Bearing housing for the undriven axle of a rail cart, inboard of each wheel. x runs outward from the cart's middle, in mm.
- Bearing: 22218 spherical roller, 90 x 160 x 40, inner face at x = 538, greased through its outer ring.
- The axle is 110 in diameter inboard of the bearing, with a lip seal 110 x 140 x 12.
- Outboard, a 12 mm cover holds the bearing in; the wheel's back face is at x = 618. Inside its rim the wheel is hollow, round a hub 170 in diameter that starts at x = 622. Inboard, a plate holds the seal. Each has six M10 screws on a 192 circle.
- It hangs under a pad on the frame, with a shim pack of 1.9 between them. Its mounting face lies 127.6 above the axle, with four M20 bolts from below, 276 apart along the cart and 50 across.
- Load: 56 kN from the wheel, and 5.6 kN along the axle.
- Workshop dust; 200 a year.

Ring, neck and wide foot in one piece call for a casting, and sand patterns suit 200 a year. Ductile iron takes knocks from rail joints that could crack grey iron.

The wheel's load presses the foot against the pad, so the M20 bolts only clamp and hold against side force, and carry the wheelset when a crane lifts the cart. The foot is 326 mm wide, to reach the bolts outside the 200 mm neck, and 26 thick under their heads. Each bolt gets a machined seat, because the cast back of the foot slopes with the draft.

The body is 105 mm long, from x = 495 to 600, which leaves 6 mm between the cover and the plane of the wheel's back face. The heads of the cover's screws are 6.4 high, and reach 0.4 past that plane into the wheel's hollow, outside the hub. From the outboard face a 160 mm bore runs to a shoulder at x = 538. A 140 mm bore for the seal runs on through. Both are turned in line from the same side.

Around the bearing the wall is about 33 mm, enough for the M10 threads between bore and outside. A drilled nipple port at the bottom leads grease to the bearing's groove.

The model, in build123d:

```python
"""Idle housing. z runs outward along the axle from the inboard face, which is the brief's x = 495; x runs along the cart, and y up to the pad."""

import functools
import math
from build123d import *

SIDES = (-1, 1)
LEAD = 1  # lead-in chamfer of shafts, spigots and bores
DRAFT = 1.2
STOCK = 3
PITCHES = {3: 0.5, 4: 0.7, 5: 0.8, 6: 1, 8: 1.25, 10: 1.5, 12: 1.75, 16: 2, 20: 2.5}
CLEARANCE = {3: 3.4, 4: 4.5, 5: 5.5, 6: 6.6, 8: 9, 10: 11, 12: 13.5, 16: 17.5, 20: 22}
SPOT_FACE = 19.05  # a seat that an end mill plunges
HEIGHT = 600
DECK_T, SKIN_T = 7.94, 3.04
BEAM_H = 171.45
SKIN_Z = HEIGHT - SKIN_T
BEAM_TOP = SKIN_Z - DECK_T
BEAM_BOTTOM = BEAM_TOP - BEAM_H
FLANGE_H = 20
DRIVE_WHEEL = dict(tread=340, width=82, rim=280, hub=140, hub_from=-8, bore=90)
IDLE_WHEEL = dict(tread=460, width=112, rim=404, hub=170, hub_from=4, bore=85)
DRIVE_Z, IDLE_Z = (wheel["tread"] / 2 + FLANGE_H for wheel in (DRIVE_WHEEL, IDLE_WHEEL))
B_22218 = (90, 160, 40)
IDLE_SEAL = (110, 140, 12)
SHIM_T = 1.9  # the pack between foot and pad, made up from 0.1 to 1 mm leaves as the wheels are squared and levelled
BOLT_SEAT, NIPPLE_SINK, NIPPLE_THREAD, GREASE_WAY = 42, 3, 8, 4
HOUSING_D = 226
HOUSING_L = 105
HOUSING_SHOULDER = 43
PAD = (114.3, 360, 38.1)
HOUSING_H = BEAM_BOTTOM - PAD[2] - SHIM_T - IDLE_Z
HOUSING_FOOT, HOUSING_FOOT_T, HOUSING_NECK, HOUSING_BOLTS = 326, 26, 200, (276, 50)
HOUSING_PCD = 192
CASE_THREAD = 20
ON_BASE = (Align.CENTER, Align.CENTER, Align.MIN)
HANGING = (Align.CENTER, Align.CENTER, Align.MAX)


def facing(at, z, x=None):
    """The place of a piece whose z axis points along z."""
    return Location(Plane(origin=at, z_dir=z, x_dir=x))


def grid(pitches, middle=(0, 0)):
    """The corners of a rectangle of holes; a pitch of 0 gives one row."""
    return sorted({(middle[0] + s * pitches[0] / 2, middle[1] + e * pitches[1] / 2) for s in SIDES for e in SIDES})


def ring(diameter, count, start=0, middle=(0, 0)):
    turns = [math.radians(start + 360 * k / count) for k in range(count)]
    return [(middle[0] + diameter / 2 * math.cos(t), middle[1] + diameter / 2 * math.sin(t)) for t in turns]


def outline(corners, plane=Plane.XY):
    """A sketch through corners (u, v) or (u, v, fillet radius)."""
    with BuildSketch(plane) as sketch:
        with BuildLine():
            Polyline(*[corner[:2] for corner in corners], close=True)
        make_face()
        for u, v, radius in (corner for corner in corners if len(corner) > 2):
            fillet(sketch.vertices().sort_by_distance((u, v, 0))[0], radius)
    return sketch.sketch


def contour(start, steps, inside=False):
    """Corners (radius, z) of a turned outside or bore. steps: (diameter, z at which it ends). Each edge that leads is chamfered."""
    way, corners = -1 if inside else 1, []
    for k, (diameter, end) in enumerate(steps):
        drops = [way * (diameter - steps[n][0]) / 2 if 0 <= n < len(steps) else math.inf for n in (k - 1, k + 1)]
        first, last = (min(LEAD, drop / 4, (end - start) / 4) if drop > 1.9 else 0 for drop in drops)
        r = diameter / 2
        corners += [(r - way * first, start), (r, start + first)] if first else [(r, start)]
        corners += [(r, end - last), (r - way * last, end)] if last else [(r, end)]
        start = end
    return corners


def half_section(outside, bore=None):
    """What is revolved about z: between an outside and a bore, or the axis."""
    return outline([*outside, *reversed(bore or [(0, outside[0][1]), (0, outside[-1][1])])], Plane.XZ)


@functools.cache
def tapped_hole(d, depth):
    """A blind thread below z = 0, with the rest of its core hole and the drill's point."""
    core, bottom = round(d - PITCHES[d] + 0.01, 1) / 2, -depth - 2 * PITCHES[d]
    with BuildPart() as hole:
        revolve(half_section([(0, bottom - core * math.tan(math.radians(20))), (core, bottom), (core, -depth), (d / 2, -depth), (d / 2, 0)], [(0, 0)]), Axis.Z)
    return hole.part


def drafted(sketch, parting, depth, taper=DRAFT):
    """A casting's body that narrows from its parting down."""
    with BuildPart() as body:
        extrude(Pos(0, 0, parting) * sketch, depth, dir=(0, 0, -1), taper=taper)
    return body.part


def grease_port():
    """Spot face, M10 x 1 thread and the way on to the groove in the bearing's outer ring."""
    with BuildPart() as port:
        Cylinder(SPOT_FACE / 2, 2 * NIPPLE_SINK, align=ON_BASE)
        Cylinder(10 / 2, NIPPLE_THREAD, align=HANGING)
        Cylinder(9 / 2, NIPPLE_THREAD + 2, align=HANGING)
        Cylinder(GREASE_WAY / 2, 40, align=HANGING)
    return port.part


def idle_housing_casting():
    face, back = HOUSING_H + STOCK + 2, HOUSING_H - HOUSING_FOOT_T - STOCK - 1
    foot = [(HOUSING_FOOT / 2, face, 6), (HOUSING_FOOT / 2, back, 6), (HOUSING_NECK / 2, back, 10), (HOUSING_NECK / 2, 0)]
    with BuildSketch() as plan:
        Circle(HOUSING_D / 2)
        add(outline([*foot, *((-c[0], *c[1:]) for c in reversed(foot))]))
        fillet([v for v in plan.vertices() if abs(abs(v.X) - HOUSING_NECK / 2) < 0.01 and 0 < v.Y < back - 20], 20)
    return drafted(plan.sketch, HOUSING_L + STOCK, HOUSING_L + 2 * STOCK)


HOUSING_BORE = contour(0, [(IDLE_SEAL[1], HOUSING_SHOULDER), (B_22218[1], HOUSING_L)], inside=True)
HOUSING_NIPPLE = facing((0, NIPPLE_SINK - HOUSING_D / 2, HOUSING_SHOULDER + B_22218[2] / 2), (0, -1, 0))
HOUSING_SEATS = [facing((x, HOUSING_H - HOUSING_FOOT_T, z), (0, -1, 0)) for x, z in grid(HOUSING_BOLTS, (0, HOUSING_L / 2))]
HOUSING_THREADS = [facing((x, y, z), (0, 0, way)) for z, way in ((HOUSING_L, 1), (0, -1)) for x, y in ring(HOUSING_PCD, 6)]  # for the cover and the seal plate

with BuildPart() as housing:
    add(idle_housing_casting())
    with Locations((0, HOUSING_H)):  # machined faces and foot
        Box(2 * HOUSING_FOOT, 2 * HOUSING_D, HOUSING_L, align=(Align.CENTER, Align.MAX, Align.MIN), mode=Mode.INTERSECT)
    revolve(half_section(HOUSING_BORE), Axis.Z, mode=Mode.SUBTRACT)
    with Locations(*HOUSING_SEATS):
        Cylinder(BOLT_SEAT / 2, 2 * STOCK, align=ON_BASE, mode=Mode.SUBTRACT)
        Hole(CLEARANCE[20] / 2, HOUSING_FOOT_T + 1)
    with Locations(*HOUSING_THREADS):
        add(tapped_hole(10, CASE_THREAD), mode=Mode.SUBTRACT)
    with Locations(HOUSING_NIPPLE):
        add(grease_port(), mode=Mode.SUBTRACT)

result = housing.part
```
